Each low-voltage coil of a 1000 kVA transformer starts at its innermost turn. This conductor brings that end out of the coil to the neutral bar behind the frame.

- Datum: floor and core middle plane; x from the coil's axis, y to the rear, z up.
- The copper foil's inner end, 1.1 mm thick, lies on a flat 111 wide at y = 157, from z = 330 to 1095. The conductor lies inside it.
- Earthed tie plate: face at y = 140; keep 8 mm away.
- Earthed beam: y = 140 to 200, underside at z = 1205, edges rounded to 8 mm; keep 20 mm away.
- Neutral bar: rear face at y = 298, z = 1273 to 1353. Four M12 bolts at x = ±25, z = 1293 and 1333, in level slots.
- A brace post to the coil's other conductor is bolted on behind, M10 at z = 1255. In a fault the two push apart with an estimated 2.7 kN.
- The coil's height may vary by 3 mm either way.
- 1443 A; 24 kA for 2 s.
- 900 a year.

The route is up inside the coil, out under the beam and up again to the neutral bar. Flat copper bar 100 × 8 does this in one piece, so the weld to the foil is its only joint inside the coil. It carries 1443 / 800 = 1.8 A/mm². It is sawn, slotted, bent and tinned.

The lower leg runs the foil's full height, so the foil's end can be welded to it over all 765 mm. It lies from y = 149 to 157, 9 mm from the tie plate.

Two bends of 70°, with 10 mm inside radius, set the middle part at 20° to the horizontal. The first bend is at z = 1160, and the bar passes the beam's lower edge at about 24 mm. With the coil 3 mm high, 21.6 mm is left. Bends 3 mm further up would leave only 18.8 mm there, 1.2 mm less than the brief asks. The upper leg lies flat on the neutral bar's rear face.

All five bolt openings are upright slots with 6 mm between centres, so the coil can sit 3 mm high or low. The neutral bar's level slots take up the other direction. The slot for the brace post is 98 mm below the top, clear of the neutral bar.

The model, in OpenSCAD:

```openscad
// Start bar.

$fn = 96;

CORE_Y = 260 / 2;
BEAM_W = 60;
TIE_T = 8;
TIE_STRIP_T = 2;
BEAM_IN = CORE_Y + TIE_STRIP_T + TIE_T;
BEAM_OUT = BEAM_IN + BEAM_W;
TAB_T = 10;  // steel tab on the beam, which carries the neutral bar's post
COIL_Z = 295;
COIL_H = 835;
COIL_MID = COIL_Z + COIL_H / 2;
LV_FLAT = 157;
FOIL_H = 765;
FOIL_MARGIN = (COIL_H - FOIL_H) / 2;
STRAP_SLOT = 6;  // between the centres of a slot, for the coil's height
BAR_W = 100;
BAR_T = 8;
BAR_BEND = 10;
BAR_SLOPE = 20;
PAD_HOLE = 13.5;  // bar end 100, DIN 43673
PAD_ACROSS = 50;
PAD_ROWS = [20, 60];
BAR_SLOT = STRAP_SLOT;  // each joint has an upright and a level slot, which take up 3 either way
BRACE_POST_Z = 1255;  // between a coil's two bars, which push apart with 2.7 kN in a fault of 24 kA
NEUTRAL_POST_L = 80;
NEUTRAL_TOP = 1353;
TAB_OUT = BEAM_OUT + TAB_T;
NEUTRAL_Y = TAB_OUT + NEUTRAL_POST_L;
BRACE_POST_Y = NEUTRAL_Y + 2 * BAR_T;
START_KNEE_Z = 1160;  // clears the earthed beam by 20 even with the coil 3 high
CLEAR_10 = 11;
eps = 0.01;

function heading(a, b) = atan2(b.y - a.y, b.x - a.x);
function left_of(angle) = [-sin(angle), cos(angle)];

// One face of a strip round the corner b; side is its distance to the left of the middle line.
function bend_arc(a, b, c, radius, side) =
    let (
        start = heading(a, b),
        turn = heading(b, c) - start,
        way = sign(turn),
        centre = b + way * radius / cos(turn / 2) * left_of(start + turn / 2),
        steps = ceil(abs(turn) * $fn / 360)
    )
    [for (i = [0:steps]) centre - (way * radius - side) * left_of(start + turn * i / steps)];

function strip_face(points, radius, side) =
    let (n = len(points))
    concat(
        [points[0] + side * left_of(heading(points[0], points[1]))],
        [for (i = [1:n - 2]) each bend_arc(points[i - 1], points[i], points[i + 1], radius, side)],
        [points[n - 1] + side * left_of(heading(points[n - 2], points[n - 1]))]
    );

// Flat stock along (y, z) points of its middle plane.
module bent_strip(points, width, thick, bend) {
    radius = bend + thick / 2;
    left = strip_face(points, radius, thick / 2);
    right = strip_face(points, radius, -thick / 2);
    rotate([90, 0, 90])
        linear_extrude(width, center = true)
            polygon(concat(left, [for (i = [len(right) - 1:-1:0]) right[i]]));
}

// Up out of the coil, outward under the beam, and up again; z from the coil's middle.
function bar_path(y_in, y_out, knee, low, high) =
    let (shoulder = knee + (y_out - y_in) * tan(BAR_SLOPE))
    [for (p = [[y_in, low], [y_in, knee], [y_out, shoulder], [y_out, high]])
        [p.x + BAR_T / 2, p.y - COIL_MID]];

// (x, z) of the four holes of a bar end 100.
function pad_holes(top) =
    [for (row = PAD_ROWS, side = [-1, 1]) [side * PAD_ACROSS / 2, top - row]];

START_BAR_PATH = bar_path(LV_FLAT - BAR_T, NEUTRAL_Y + BAR_T, START_KNEE_Z, COIL_Z + FOIL_MARGIN, NEUTRAL_TOP);

// An upright slot through the bar's upper end, at x and z.
module upright_slot(x, z, width) {
    translate([x, BRACE_POST_Y + eps, z])
        rotate([90, 0, 0])
            linear_extrude(BAR_T + 2 * eps)
                hull()
                    for (side = [-1, 1])
                        translate([0, side * BAR_SLOT / 2])
                            circle(d = width);
}

difference() {
    bent_strip(START_BAR_PATH, BAR_W, BAR_T, BAR_BEND);
    for (p = pad_holes(NEUTRAL_TOP - COIL_MID))
        upright_slot(p.x, p.y, PAD_HOLE);
    upright_slot(0, BRACE_POST_Z - COIL_MID, CLEAR_10);
}
```
